Design the piece that ends a robot's forearm tube and lets the first wrist joint be screwed on. Datum: centre of the wrist housing's face, z into the tube.

- Wrist housing: 90 mm face with a 60 mm recess, 5 mm deep. Six M4 screws come out of it by 7 mm, on a 68 mm circle at ±74°, ±99° and ±124°. A 3 mm pin hole, 5 mm deep, lies at 0° on a 74 mm circle.
- Its 54 mm opening must stay clear for a harness and its plug.
- Tube: 90 mm outside, 86 mm bore. Its end lies at z = 1.8. Three 4 mm cross-pins pass it at z = 21.5, at 60°, 180° and 300°.
- Load: 70 N m, as twist or as bending.
- The joint may be unscrewed for service; the tube never is.
- Dust and spatter outside.
- 300 a year.

Two different joints meet here: a permanent one to the tube and a screwed one to the wrist.

For the tube, a spigot of 85.6 mm reaches 40 mm in and leaves 0.2 mm for epoxy. Over that area 70 N m shears the bond by only 70,000 / (42.8 × 10,760) = 0.15 MPa. Three pins, pressed into holes reamed 0.02 mm under size, align it and back it up. A 1.5 mm lip separates tube and housing.

For the wrist, an 8 mm web takes the six M4 screws in through threads. At 3.9 kN each and a friction of 0.15 they hold 6 × 3,900 × 0.15 × 0.034 = 119 N m of twist, and the same preload keeps the faces shut in bending. A 59.9 mm pilot, 4 mm long, centres the ring and a 3 mm pin clocks it.

Behind the web the bore opens to 79 mm to save weight. All of it is round, so it is turned from thick 6061 tube, then drilled. Only the lip is painted, once the ring is glued and pinned into the tube: the pilot has just 0.1 mm of play, and the spigot and the screwed face must be bare.

The model, in build123d:

```python
"""Forearm end ring."""

import math
from dataclasses import dataclass
from typing import NamedTuple
from build123d import *

LEAD_IN = 0.5
DOWEL_PRESS = 0.02  # reamed so much under an m6 pin
PITCH = {2: 0.4, 2.5: 0.45, 3: 0.5, 4: 0.7, 5: 0.8, 6: 1, 8: 1.25}
CLEARANCE = {2: 2.4, 2.5: 2.9, 3: 3.4, 4: 4.5, 5: 5.5, 6: 6.6, 8: 9}
PILOT_LENGTH = 4
BOLTS = 12
GASKET_SQUEEZED = 0.7
X_RING_SQUEEZED = 1.55
SKIRT_PLAY = 0.4
BEARING_LIP = 1.5
BOARD = 1.6
BOARD_SEAT = 12


class Encoder(NamedTuple):
    """Cable tube and the two concentric magnetic rings round its end; pairs are bore and outside."""
    tube: tuple
    steady: tuple
    shaft_bore: float
    hub_thread: float
    hub_pilot: float
    hub_d: float
    output_ring: tuple
    motor_ring: tuple


ARM_ENCODER = Encoder((17, 20), ("6704", 20, 27, 4), 21.5, 25, 30, 38, (28, 38), (44, 54))
WRIST_ENCODER = Encoder((10, 12), ("6701", 12, 18, 4), 12.6, 15, 17, 25, (18, 26), (30, 38))


@dataclass(eq=False)
class Module:
    """One joint size. Its origin lies in the output seam, z runs to the cap and x along the branch."""
    name: str
    d: float
    length: float
    branch_z: float
    branch_x: float
    wall: float
    ring_bore: float
    ring_t: float
    ring_chamfer: float
    cap_pcd: float
    cap_screw: float
    flange_t: float
    pilot_d: float
    pilot_play: float
    gear_size: int
    ratio: int
    gear_d: float
    gear_l: float
    outer_ring_l: float
    bolt: float
    output_pcd: float
    output_screw_l: float
    spline_d: float
    spline_pcd: float
    spline_screw_l: float
    cup_d: float
    cam_l: float
    cam_pcd: float
    cam_screw: float
    cam_screw_l: float
    deck_t: float
    front: tuple
    rear: tuple
    waves: int
    preload: int
    face_rings: tuple
    seal: tuple
    stator: tuple
    stack_l: float
    rotor_bore: float
    rotor_screw: tuple
    shaft_hollow: tuple
    lead_hole: float
    carrier_d: float
    board_d: float
    carrier_pcd: float
    carrier_screw: float
    carrier_screw_l: float
    flats: float
    brake_d: float
    brake_l: float
    brake_pcd: float
    brake_screw: float
    brake_screw_l: float
    first_post: float
    retainer_post: float
    retainer_t: float
    branch_socket: tuple
    tube_socket: tuple
    motor_socket: tuple
    encoder: Encoder
    motor: str
    brake_torque: float
    grams: dict

    def __post_init__(s):
        s.end_z = s.length - s.ring_t - GASKET_SQUEEZED
        s.skirt_bore = s.gear_d + SKIRT_PLAY
        s.gland_d = s.gear_d + 2 * X_RING_SQUEEZED
        s.gland_z = s.flange_t + 1
        s.rim_bore = s.board_d + 2
        s.disc_d = s.ring_bore + 3.2
        s.front_z = s.flange_t + 2
        s.gear_z = s.flange_t + s.gear_l
        s.cam_z = s.gear_z - 1 - s.cam_l
        s.collar_z = s.cam_z - s.cam_screw - 1
        s.deck_z = s.gear_z + s.deck_t
        s.stator_z = s.deck_z + 1.5
        s.stack_z = s.stator_z + (s.stator[2] - s.stack_l) / 2
        s.rotor_top = s.stack_z + s.stack_l + 1
        s.plate_z = s.stator_z + s.stator[2] + 1
        s.rear_z = s.plate_z + BEARING_LIP
        s.brake_z = s.rear_z + s.rear[3]
        s.encoder_z = s.brake_z + s.brake_l
        s.board_z = s.encoder_z + BOARD_SEAT
        s.retainer_z = s.board_z + BOARD + s.retainer_post
        s.lead_r = (s.stator[1] - s.lead_hole) / 2 - 1.5
        s.branch = Pos(s.branch_x, 0, s.branch_z) * Rot(0, 90, 0)


LARGE = Module(
    "Large", d=148, length=182, branch_z=98, branch_x=90, wall=5,
    ring_bore=123, ring_t=4, ring_chamfer=2, cap_pcd=135, cap_screw=3,
    flange_t=6, pilot_d=112, pilot_play=0.12, gear_size=32, ratio=120, gear_d=142, gear_l=42, outer_ring_l=30,
    bolt=5, output_pcd=132, output_screw_l=45, spline_d=110, spline_pcd=100, spline_screw_l=16,
    cup_d=80, cam_l=12, cam_pcd=55, cam_screw=4, cam_screw_l=12, deck_t=13,
    front=("6808", 40, 52, 7), rear=("6807", 35, 47, 7), waves=5, preload=80, seal=(45, 58, 7), face_rings=(116, 86),
    stator=(62, 100, 41), stack_l=27, rotor_bore=42, rotor_screw=(4, 8), shaft_hollow=(25, 70), lead_hole=10,
    carrier_d=120, board_d=120, carrier_pcd=110, carrier_screw=4, carrier_screw_l=60, flats=32,
    brake_d=96, brake_l=18, brake_pcd=86, brake_screw=4, brake_screw_l=25, first_post=0, retainer_post=25, retainer_t=3,
    branch_socket=(35, 0), tube_socket=(-18, 26), motor_socket=(-32, -27),
    encoder=ARM_ENCODER, motor="3 N m 750 W", brake_torque=4, grams=dict(gear=3000, motor=1300, brake=720))
MEDIUM = Module(
    "Medium", d=116, length=149, branch_z=82, branch_x=68, wall=4,
    ring_bore=95, ring_t=4, ring_chamfer=1.5, cap_pcd=106, cap_screw=2.5,
    flange_t=5, pilot_d=86, pilot_play=0.1, gear_size=25, ratio=100, gear_d=110, gear_l=34, outer_ring_l=23,
    bolt=4, output_pcd=102, output_screw_l=35, spline_d=85, spline_pcd=77, spline_screw_l=12,
    cup_d=61, cam_l=9, cam_pcd=43, cam_screw=3, cam_screw_l=10, deck_t=10,
    front=("6806", 30, 42, 7), rear=("6806", 30, 42, 7), waves=4, preload=70, seal=(35, 47, 7), face_rings=(90, 66),
    stator=(48, 76, 33), stack_l=23, rotor_bore=33, rotor_screw=(3, 5), shaft_hollow=(25, 70), lead_hole=8,
    carrier_d=92, board_d=92, carrier_pcd=84, carrier_screw=3, carrier_screw_l=50, flats=27,
    brake_d=76, brake_l=15, brake_pcd=68, brake_screw=3, brake_screw_l=20, first_post=12, retainer_post=16, retainer_t=3,
    branch_socket=(28, 0), tube_socket=(-14, 22), motor_socket=(-21, -22),
    encoder=ARM_ENCODER, motor="1.75 N m 550 W", brake_torque=3.2, grams=dict(gear=1350, motor=640, brake=360))
SMALL = Module(
    "Small", d=90, length=114, branch_z=57, branch_x=57, wall=3.5,
    ring_bore=72, ring_t=3, ring_chamfer=1, cap_pcd=82, cap_screw=2.5,
    flange_t=3, pilot_d=60, pilot_play=0.1, gear_size=17, ratio=100, gear_d=80, gear_l=26.5, outer_ring_l=17,
    bolt=3, output_pcd=74, output_screw_l=25, spline_d=60, spline_pcd=54, spline_screw_l=12,
    cup_d=43, cam_l=7, cam_pcd=29, cam_screw=2.5, cam_screw_l=8, deck_t=9,
    front=("6804", 20, 32, 7), rear=("6803", 17, 26, 5), waves=3, preload=55, seal=(22, 32, 5), face_rings=(64, 46),
    stator=(31, 52, 21), stack_l=13, rotor_bore=20, rotor_screw=(2.5, 3), shaft_hollow=(16, 43), lead_hole=6,
    carrier_d=66, board_d=68, carrier_pcd=60, carrier_screw=3, carrier_screw_l=35, flats=15.5,
    brake_d=52, brake_l=12, brake_pcd=45, brake_screw=2.5, brake_screw_l=16, first_post=25, retainer_post=12, retainer_t=2,
    branch_socket=(21, 2.5), tube_socket=(-9, 15.5), motor_socket=(-10.5, -16),
    encoder=WRIST_ENCODER, motor="0.48 N m 150 W", brake_torque=0.6, grams=dict(gear=570, motor=170, brake=130))


class LinkFlange(NamedTuple):
    """How a housing is screwed to the end of a long link from inside, before its motor goes in. Angles count from the cap's side;
    a T-slot cutter (diameter, width) sweeps the seat of the heads behind the flange."""
    screw: float
    screw_l: float
    pcd: float
    angles: tuple
    t: float
    cutter: tuple
    sweep: float


LINK_FLANGES = {MEDIUM: LinkFlange(5, 20, 90, (52, 72, 92, 112), 12, (40, 4), 106), SMALL: LinkFlange(4, 16, 68, (56, 81, 106), 9, (32, 5), 99)}
ARM_DOWEL, ARM_DOWEL_L = 5, 14
TUBE_D, TUBE_WALL = 90, 2
END_RING_LIP = 1.5
BOND_LINE = 0.2  # takes up the drawn tube's bore, which varies by 0.3 each way
SPIGOT_D, SPIGOT_L, SPIGOT_BORE = TUBE_D - 2 * TUBE_WALL - 2 * BOND_LINE, 40, 78
TUBE_PIN = 4
PINS_AN_END = 3
FLIP = Rot(180, 0, 0)


def polar(r, angle):
    return r * math.cos(math.radians(angle)), r * math.sin(math.radians(angle))


def circle_of(pcd, count, start=0):
    return [polar(pcd / 2, start + 360 * k / count) for k in range(count)]


def chamfered(points):
    """An outline of (r, z) corners; a third number breaks that corner."""
    out = []
    for before, here, after in zip(points[-1:] + points[:-1], points, points[1:] + points[:1]):
        if len(here) == 2:
            out.append(here)
            continue
        for other in (before, after):
            share = here[2] / math.dist(here[:2], other[:2])
            out.append((here[0] + (other[0] - here[0]) * share, here[1] + (other[1] - here[1]) * share))
    return out


def half_section(points):
    with BuildSketch(Plane.XZ) as sketch:
        Polygon(*chamfered(points), align=None)
    return sketch.sketch


class Holes(NamedTuple):
    """A pattern of like holes that go into a face, against its z."""
    face: Location
    spots: list
    d: float
    depth: float
    kind: str = "drill"  # drill, ream or tap
    through: bool = False
    counterbore: tuple = ()
    fine: float = 0

    @property
    def pitch(self):
        return self.fine or PITCH[self.d]

    @property
    def drill_d(self):
        return round(self.d - self.pitch + 0.001, 1 if self.d > 3 else 2) if self.kind == "tap" else round(self.d - 0.2 * (self.kind == "ream"), 1)

    @property
    def drill_depth(self):
        return self.depth + (0 if self.through or self.kind == "drill" else 2 * self.pitch if self.kind == "tap" else 1)

    def seats(self, lift=0):
        """Where the heads of the screws bear."""
        return [self.face * Pos(x, y, lift - (self.counterbore[1] if self.counterbore else 0)) for x, y in self.spots]

    def threads(self):
        return [{"male": False, "d": self.d, "pitch": self.pitch, "from": at(seat), "to": at(self.face, x, y, -self.depth)}
                for seat, (x, y) in zip(self.seats(), self.spots) if self.kind == "tap"]


def at(frame, x=0, y=0, z=0):
    return [round(c, 3) for c in (frame * Pos(x, y, z)).position]


def drill(*patterns):
    for h in patterns:
        points = [(0, 0), (h.d / 2, 0)]
        if h.counterbore:
            r, depth = h.counterbore[0] / 2, h.counterbore[1]
            points = [(0, 0), (r, 0), (r, -depth), (h.d / 2, -depth)]
        points.append((h.d / 2, -h.depth))
        if h.drill_depth > h.depth:
            points += [(h.drill_d / 2, -h.depth), (h.drill_d / 2, -h.drill_depth)]
        points.append((0, -h.drill_depth - (0 if h.through else 0.3 * h.drill_d)))
        hole = Solid.revolve(half_section(points).face(), 360, Axis.Z)
        with Locations(*[h.face * Pos(x, y) for x, y in h.spots]):
            add(hole, mode=Mode.SUBTRACT)


def radial_holes(r, z, angles, d, depth, kind):
    """Holes through a round wall of that outer radius."""
    return [Holes(Rot(0, 0, angle) * Pos(r, 0, z) * Rot(0, 90, 0), [(0, 0)], d, depth, kind, True) for angle in angles]


def output_spots(s):
    return circle_of(s.output_pcd, BOLTS, 180 / BOLTS)


def mount_holes(s, face):
    """What a neighbouring link offers the output of a module: tapped holes and a dowel hole."""
    grip = s.output_screw_l - s.outer_ring_l - s.flange_t
    return [Holes(face, output_spots(s), s.bolt, grip + 1.5, "tap"), Holes(face, circle_of(s.output_pcd, 1), s.bolt, s.bolt + 2, "ream")]


def arm_dowel_spots(s):
    """The upper arm's two dowels in a housing's branch: the first locates it in a reamed hole, the second clocks it in a slot."""
    return circle_of(s.output_pcd if s is LARGE else LINK_FLANGES[s].pcd, 2)


def branch_holes(s, on_link=False):
    if not on_link:
        return mount_holes(s, s.branch)
    link = LINK_FLANGES[s]
    spots = [polar(link.pcd / 2, 180 + side * angle) for side in (1, -1) for angle in link.angles]
    dowel = Holes(s.branch, arm_dowel_spots(s)[:1], ARM_DOWEL, ARM_DOWEL_L / 2, "ream") if s is MEDIUM else mount_holes(s, s.branch)[1]
    return [Holes(s.branch * Pos(0, 0, -link.t) * FLIP, spots, CLEARANCE[link.screw], link.t, through=True), dowel]


def tube_pin_holes(z, press=DOWEL_PRESS):
    """The pins centre the tube on a spigot, set the first wrist joint's axis parallel to the elbow's while the epoxy cures, and back up the bond."""
    return radial_holes(TUBE_D / 2, z, range(0, 360, 360 // PINS_AN_END), TUBE_PIN - press, (TUBE_D - SPIGOT_BORE) / 2 + 1, "ream")


END_RING_T, END_RING_BORE, END_RING_MOUTH, END_RING_L = 8, 79, 54, END_RING_LIP + SPIGOT_L
END_RING_OUTLINE = [(END_RING_MOUTH / 2, -PILOT_LENGTH, 1), ((SMALL.pilot_d - SMALL.pilot_play) / 2, -PILOT_LENGTH, LEAD_IN), ((SMALL.pilot_d - SMALL.pilot_play) / 2, 0),
                    (TUBE_D / 2, 0), (TUBE_D / 2, END_RING_LIP), (SPIGOT_D / 2, END_RING_LIP), (SPIGOT_D / 2, END_RING_L, 1), (END_RING_BORE / 2, END_RING_L, LEAD_IN),
                    (END_RING_BORE / 2, END_RING_T), (END_RING_MOUTH / 2, END_RING_T, 1)]
WRIST_SCREWS, WRIST_DOWEL = branch_holes(SMALL, on_link=True)
END_RING_HOLES = [Holes(FLIP, WRIST_SCREWS.spots, LINK_FLANGES[SMALL].screw, END_RING_T, "tap", True),
                  Holes(FLIP, WRIST_DOWEL.spots, WRIST_DOWEL.d - DOWEL_PRESS, END_RING_T, "ream", True)]
END_RING_PIN_HOLES = [h._replace(face=Rot(0, 0, 180) * h.face) for h in tube_pin_holes(END_RING_LIP + SPIGOT_L / 2)]

with BuildPart() as ring:
    revolve(half_section(END_RING_OUTLINE), Axis.Z)
    drill(*END_RING_HOLES, *END_RING_PIN_HOLES)

result = ring.part
```
